Two lead batteries, 7.4 kg together, must stay put in a machine that tilts 35° on stairs, with their front end downhill. They stand on the tray as one block, 196 mm long, 151 wide and 95 high. The block's rear is 11.5 mm ahead of a 1.5 mm bulkhead, with foam between.

Measured from the bulkhead's front face and the tray's top, on the middle line: the bulkhead has a slot 31 mm wide and 2 mm high, centred 99.75 mm up. The tray has an M4 thread 220 mm ahead, and a circuit board begins at 234 mm. The cover is 108 mm up. A 6 mm foam pad lies on the batteries and should be squeezed to 4 mm. Bare terminals stand 57 mm to one side of the middle. Batteries are changed in the field, and one screwdriver must free your part. 300 a year.

One screw is enough if the other end hooks in, so the strap is a Z: a tongue through the bulkhead's slot, a run over the batteries, a leg down their front, and a foot on the tray with a 4.5 mm hole.

The top run lies 4 mm above the batteries, which squeezes the foam by a third. Its upper face is 100.5 mm over the tray, 7.5 mm under the cover. The tongue reaches 2.5 mm past the bulkhead.

On the stairs the batteries lean on the leg with 7.4 × 9.81 × sin 35° = 42 N. Even if the foot alone held the leg, 42 N at 47 mm gives about 175 MPa in a section of 30 × 1.5 mm. That is below S235's yield, and friction on the tray helps.

At 30 mm wide the strap stays 42 mm from the terminals. It is laser-cut, folded and zinc-plated. The foot ends 7 mm short of the board.

CAD program (CadQuery, mm):

```python
"""Battery strap.

x runs rearward, y from the middle line, z up. The bulkhead's front face is at x = 494, the tray's top at z = 31.5.
"""

import cadquery as cq

CLEAR = {3: 3.4, 4: 4.5, 5: 5.5, 6: 6.6, 8: 9, 10: 11}  # ISO 273 medium
INNER_Y = 87
FLOOR_Z = 30
TRAY_T = 1.5
BULKHEAD_X = 494
TRAY_TOP = FLOOR_Z + TRAY_T
BATTERY = (98, 151, 95)  # sealed lead 12 V 12 Ah
PAD_GAP = INNER_Y - BATTERY[1] / 2
BATTERY_X = [BULKHEAD_X - PAD_GAP - k * BATTERY[0] for k in (1.5, 0.5)]
BATTERY_TOP = TRAY_TOP + BATTERY[2]
STRAP_T, STRAP_W, STRAP_SCREW_X = 1.5, 30, 274
STRAP_GAP = 4
STRAP_TOP = BATTERY_TOP + STRAP_GAP + STRAP_T


def make_battery_strap():
    front = BATTERY_X[0] - BATTERY[0] / 2 - STRAP_T
    back_end = BULKHEAD_X + 4
    foot_end = STRAP_SCREW_X - 7
    foot_top = TRAY_TOP + STRAP_T
    inside = STRAP_T  # bend radii
    outside = inside + STRAP_T
    return (
        cq.Workplane("XZ")
        .moveTo(back_end, STRAP_TOP)
        .lineTo(front + outside, STRAP_TOP)
        .tangentArcPoint((-outside, -outside))
        .lineTo(front, foot_top + inside)
        .tangentArcPoint((-inside, -inside))
        .lineTo(foot_end, foot_top)
        .lineTo(foot_end, TRAY_TOP)
        .lineTo(front - inside, TRAY_TOP)
        .tangentArcPoint((outside, outside))
        .lineTo(front + STRAP_T, STRAP_TOP - outside)
        .tangentArcPoint((inside, inside))
        .lineTo(back_end, STRAP_TOP - STRAP_T)
        .close()
        .extrude(STRAP_W / 2, both=True)
        .faces("<Z")
        .workplane(origin=(STRAP_SCREW_X, 0, TRAY_TOP))
        .hole(CLEAR[4])
    )


result = make_battery_strap()
```
